- Rear wall of a chute that leads used feeder tape down to a cutter; it also carries the rest of the chute.
- Datum: the machine deck's top face and its straight front edge.
- The wall's tape side stands 41 mm out from the edge and must keep tape off the deck up to 125 mm above it.
- Deck: two M5 threads, 440 mm apart, 18 mm in from the edge.
- Chute sides close the ends, 500 mm apart.
- A reject bin hooks over the top edge in a 2.3 mm slot. A 15 mm magnet in its back pulls on the wall 26 mm below that edge.
- Someone lifting the bin may pull with 50 N.
- Dry indoor air, paper dust; 600 needed a year.

A magnet has to hold on this wall and other sheets are welded to it, so it is plain DC01 steel rather than aluminium or stainless. At 2 mm it fits the bin's 2.3 mm hook with room for paint.

One bend makes both wall and foot. The wall rises 127 mm; the foot runs 71 mm back, bridges the 41 mm to the deck's edge and lies on the deck under two M5 screws. A separate bracket would only add a joint in the tape's way.

The 50 N pull at the top gives 50 x 125 = 6,250 N mm at the bend. Over 500 mm of 2 mm sheet that is 19 MPa, so no rib is needed and the tape side stays smooth.

It is cut by laser, bent, and powder coated only after the chute is welded, so that the seams are covered too.

The part in build123d (millimetres):

```python
"""Duct back. Heights count from the floor under the machine: the deck's top face lies at z = 768, its front edge at y = -380."""

import math
from functools import cache
from typing import NamedTuple
from build123d import *

X, Y, Z = Vector(1, 0, 0), Vector(0, 1, 0), Vector(0, 0, 1)
CUT = Mode.SUBTRACT
BOTH = (-1, 1)
CLEARANCE = {2: 2.4, 2.5: 2.9, 3: 3.4, 4: 4.5, 5: 5.5, 6: 6.6, 8: 9, 10: 11, 12: 13.5}  # ISO 273, medium
COUNTERBORE = {2: 4.4, 2.5: 5.5, 3: 6.5, 4: 8.5, 5: 10.5, 6: 11.5, 8: 15, 10: 18, 12: 20.5}
CAP = "ISO4762"
BUTTON = "ISO7380"


class Fix(NamedTuple):
    """A set of like screws: size, the way they are driven, the thickness they clamp, and where their heads bear."""

    d: float
    length: float
    way: Vector
    grip: float
    seats: list
    norm: str = CAP


def corner_arc(before, corner, after):
    """Start, middle and end of the arc that rounds a corner (u, v, radius)."""
    a, b, c = (Vector(*p[:2]) for p in (before, corner, after))
    back, on = (a - b).normalized(), (c - b).normalized()
    half = math.radians(back.get_angle(on)) / 2
    reach = corner[2] / math.tan(half)
    return b + back * reach, b + (back + on).normalized() * (corner[2] / math.sin(half) - corner[2]), b + on * reach


def outline(points):
    """A flat face through corners (u, v), or (u, v, radius) where they are rounded."""
    corners = [corner_arc(points[k - 1], p, points[(k + 1) % len(points)]) if len(p) > 2 and p[2] else (Vector(*p[:2]),) for k, p in enumerate(points)]
    edges = []
    for here, following in zip(corners, corners[1:] + corners[:1]):
        if len(here) == 3:
            edges.append(Edge.make_three_point_arc(*here))
        if (following[0] - here[-1]).length > 1e-6:
            edges.append(Edge.make_line(here[-1], following[0]))
    return Face(Wire(edges))


def prism(axis, span, *outlines, mode=Mode.ADD, taper=0):
    """Sketches on (y, z), (x, z) or (x, y), extruded along the axis from span[0] to span[1]."""
    way, plane = {"x": (X, Plane.YZ), "y": (Y, Plane.XZ), "z": (Z, Plane.XY)}[axis]
    faces = [Pos(way * span[0]) * (plane * outline(points)) for points in outlines]
    way = way * math.copysign(1, span[1] - span[0])
    extrude([face if face.normal_at().dot(way) > 0 else -face for face in faces], amount=abs(span[1] - span[0]), taper=taper, mode=mode)


def aimed(at, way, x_dir=None):
    """The place at a point whose Z axis points along way."""
    return Location(Plane(origin=at, x_dir=x_dir, z_dir=way))


def rods(points, way, d, length, mode=Mode.ADD):
    with Locations(*[aimed(p, way) for p in points]):
        Cylinder(d / 2, length, align=(Align.CENTER, Align.CENTER, Align.MIN), mode=mode)


def bores(points, way, d, length):
    rods(points, way, d, length, CUT)


def folded(axis, span, line, thickness, radius=None):
    """Sheet bent along a line of corners; the metal lies to the line's left. A third number is that bend's inner radius."""
    points = [Vector(*p[:2]) for p in line]
    normals = [Z.cross(b - a).normalized() for a, b in zip(points, points[1:])]
    face, back = [], []
    for k, point in enumerate(points):
        before, after = normals[max(k - 1, 0)], normals[min(k, len(normals) - 1)]
        behind = point + (before + after) * (thickness / (1 + before.dot(after)))
        inner = line[k][2] if len(line[k]) > 2 else radius or thickness
        turn = before.cross(after).Z
        radii = (0, 0) if abs(turn) < 1e-9 else (inner + thickness, inner) if turn > 0 else (inner, inner + thickness)
        face.append((point.X, point.Y, radii[0]))
        back.append((behind.X, behind.Y, radii[1]))
    prism(axis, span, face + back[::-1])


def clear(*fixes, sink=0):
    """Clearance holes for screws, counterbored from sink before their seats."""
    for fix in fixes:
        bores(fix.seats, fix.way, CLEARANCE[fix.d], fix.grip)
        if sink:
            bores(fix.seats, -fix.way, COUNTERBORE[fix.d], sink)


PIECES = {}
DC01 = "steel DC01"


def piece(name, **entry):
    def listed(make):
        PIECES[name] = {key: value for key, value in entry.items() if value}
        make = cache(make)
        make.name = name
        return make

    return listed


def made(name, material, finish, **more):
    return piece(name, folder=name.lower().replace(" ", "_"), material=material, finish=finish, **more)


SKIN = 2
DECK = 768
DUCT_HALF = 250
DUCT_BACK = -421
DUCT_TOP = 895
DUCT_FIX = Fix(5, 10, -Z, SKIN, [(s * 220, -362, DECK + SKIN) for s in BOTH], BUTTON)
DUCT_BLUE = "#66788a paint"


@made("Duct back", DC01, DUCT_BLUE)
def make_duct_back():
    with BuildPart() as part:
        folded("x", (-DUCT_HALF, DUCT_HALF), [(DUCT_BACK, DUCT_TOP), (DUCT_BACK, DECK), (-350, DECK)], SKIN)
        clear(DUCT_FIX)
    return part.part


result = make_duct_back()
```
